Behind a vehicle's cabinet, on the left, a drive unit stands up through the deck and needs a cover that a fitter can take off. Positions are outward from the vehicle's middle, back from the cabinet's rear face, and up from the deck. A column wall stands at 323 mm out, with a weld along its foot. The cabinet's side is at 785 mm; below 53 mm up it tucks in, to 764 mm at 4 mm up. The drive unit's highest rear corner is 116 mm back and 40 mm up at rest, and moves up to 7 mm further back as its wheel rises. The deck opening ends 161 mm back. The cabinet's rear panel begins 215 mm up. Frame posts offer M6 threads at 353 and 740 mm out, 197 mm up. The cover carries nothing but a leaning hand. 12 a year.

The cover needs one sloping face, a way to hang it and a closed outer end. I fold all of it from one 2 mm DC01 sheet: a slope at 44°, an upright lip along its top, a gable at the side and a tuck below it that continues the cabinet's line.

The slope starts 174 mm up and ends 176 mm back, past the deck opening, and passes the drive unit's corner with about 14 mm to spare at rest, and about 9 mm when the corner is fully back. The lip ends 2 mm under the rear panel, and takes two M6 screws in 6.6 mm holes. They are the only fixings, so the cover comes off from behind with one key. The lower edge hangs free, 2.6 mm above the deck at its inner face; it may need a strip of foam if it rattles.

The inner edge stands 2 mm off the column, and its lower corner is cut back by 12 mm for the weld. The sheet is laser-cut, folded and painted.

The part in CadQuery (millimetres):

```python
"""Left bay cover.

x = 0 is the vehicle's middle, and the left is -x. The cabinet's rear face is y = 436, with +y to the back; the deck's top is z = 307.
"""

import math
import cadquery as cq

CLEAR = {3: 3.4, 4: 4.5, 5: 5.5, 6: 6.6, 8: 9, 10: 11, 12: 13.5, 16: 17.5}
MAST_X = 311
MAST_T = 12
SHEET_T, SHEET_R = 2, 2
CAB_X = 785
CAB_BACK = 436
DOOR_GAP = 2
SIDE_KNEE = 360
SIDE_LOW = 311
SIDE_TUCK = 21
BAY_TOP, BAY_SLOPE, BAY_LIP, BACK_IN, WELD_ROOM = 481, 44, 520, MAST_X + MAST_T + 2, 12
POST_X = 740
INNER_POST_X = 353
BAY_SCREW_Z = 504

OUTER_R = SHEET_R + SHEET_T
RELIEF = SHEET_T / 2  # depth of a bend relief beyond the bend
sin, cos = math.sin(math.radians(BAY_SLOPE)), math.cos(math.radians(BAY_SLOPE))


def slope_y(z):
    return CAB_BACK + (BAY_TOP - z) * cos / sin


def down_slope(z):
    """Distance from the slope's top edge, along the sheet."""
    return (BAY_TOP - z) / sin


x, y, crown = CAB_X, CAB_BACK + DOOR_GAP, BAY_TOP - 10
lip_angle = 90 - BAY_SLOPE
lip_setback = SHEET_R * math.tan(math.radians(lip_angle / 2))
tuck_angle = math.atan2(SIDE_TUCK, SIDE_KNEE - SIDE_LOW)
tuck_setback = OUTER_R * math.tan(tuck_angle / 2)
tuck_length = math.hypot(SIDE_TUCK, SIDE_KNEE - SIDE_LOW)
tuck_y = slope_y(SIDE_KNEE) - 7  # rear end of the tuck's bend

# Slope, drawn in (x, distance down the slope)
s_crown, s_knee, s_low = down_slope(crown), down_slope(SIDE_KNEE), down_slope(SIDE_LOW)
slope_plane = cq.Plane(origin=(0, CAB_BACK, BAY_TOP), xDir=(1, 0, 0), normal=(0, sin, cos))
slope = (
    cq.Workplane(slope_plane)
    .polyline([
        (BACK_IN, lip_setback),
        (x - 8, lip_setback),
        (x - 8, s_crown),
        (x - OUTER_R, s_crown),
        (x - OUTER_R, s_knee),
        (x - OUTER_R - RELIEF, s_knee),
        (x - OUTER_R - RELIEF, s_knee + SHEET_T),
        (x - SIDE_TUCK * SHEET_T / (s_low - s_knee), s_knee + SHEET_T),
        (x - SIDE_TUCK, s_low),
        (BACK_IN + WELD_ROOM, s_low),
        (BACK_IN, down_slope(SIDE_LOW + WELD_ROOM)),
    ])
    .close()
    .extrude(-SHEET_T)
)

# Lip with its screw holes
lip = (
    cq.Workplane("XZ", origin=(0, CAB_BACK, 0))
    .polyline([
        (BACK_IN, BAY_TOP + lip_setback),
        (x - 8, BAY_TOP + lip_setback),
        (x - 8, BAY_LIP),
        (BACK_IN, BAY_LIP),
    ])
    .close()
    .pushPoints([(px, BAY_SCREW_Z) for px in (POST_X, INNER_POST_X)])
    .circle(CLEAR[6] / 2)
    .extrude(SHEET_T)
)
lip_bend = (
    cq.Workplane(cq.Plane(
        origin=(0, CAB_BACK + lip_setback * cos, BAY_TOP - lip_setback * sin),
        xDir=(1, 0, 0),
        normal=(0, -cos, sin),
    ))
    .polyline([(BACK_IN, -SHEET_T), (x - 8, -SHEET_T), (x - 8, 0), (BACK_IN, 0)])
    .close()
    .revolve(lip_angle, (1, SHEET_R), (0, SHEET_R))
)

# Gable, drawn in (y, z), with reliefs at the ends of its bends
crown_y = slope_y(crown)
relief_end = OUTER_R + RELIEF
t = relief_end / ((crown_y - y) * sin + 8 * cos)
gable = (
    cq.Workplane("YZ", origin=(x, 0, 0))
    .polyline([
        (y, SIDE_KNEE + tuck_setback),
        (tuck_y, SIDE_KNEE + tuck_setback),
        (tuck_y, SIDE_KNEE + (7 * sin - OUTER_R) / cos),
        (crown_y - OUTER_R * sin, crown - OUTER_R * cos),
        (crown_y - relief_end * sin, crown - relief_end * cos),
        (crown_y + (y - crown_y) * t, crown - 8 * t),
        (y, crown - 8),
    ])
    .close()
    .extrude(-SHEET_T)
)
gable_bend = (
    cq.Workplane(cq.Plane(
        origin=(x - OUTER_R, CAB_BACK, BAY_TOP), xDir=(0, cos, -sin), normal=(1, 0, 0)
    ))
    .polyline([(s_crown, -SHEET_T), (s_knee, -SHEET_T), (s_knee, 0), (s_crown, 0)])
    .close()
    .revolve(90, (0, -OUTER_R), (1, -OUTER_R))
)

# Tuck, drawn in (y, distance down from the knee)
tuck_relief = tuck_setback + RELIEF
tuck_run = slope_y(SIDE_LOW) - slope_y(SIDE_KNEE)
tuck = (
    cq.Workplane(cq.Plane(
        origin=(x, 0, SIDE_KNEE),
        xDir=(0, 1, 0),
        normal=(-math.cos(tuck_angle), 0, math.sin(tuck_angle)),
    ))
    .polyline([
        (y, tuck_setback),
        (tuck_y, tuck_setback),
        (tuck_y, tuck_relief),
        (tuck_y + tuck_run * tuck_relief / tuck_length, tuck_relief),
        (tuck_y + tuck_run, tuck_length),
        (y, tuck_length),
    ])
    .close()
    .extrude(SHEET_T)
)
tuck_bend = (
    cq.Workplane(cq.Plane(
        origin=(x, 0, SIDE_KNEE + tuck_setback), xDir=(0, 1, 0), normal=(0, 0, -1)
    ))
    .polyline([(y, -SHEET_T), (tuck_y, -SHEET_T), (tuck_y, 0), (y, 0)])
    .close()
    .revolve(math.degrees(tuck_angle), (0, -OUTER_R), (1, -OUTER_R))
)

right_bay_cover = (
    slope.union(lip_bend)
    .union(lip)
    .union(gable_bend)
    .union(gable)
    .union(tuck_bend)
    .union(tuck)
)

result = right_bay_cover.mirror("YZ")
```
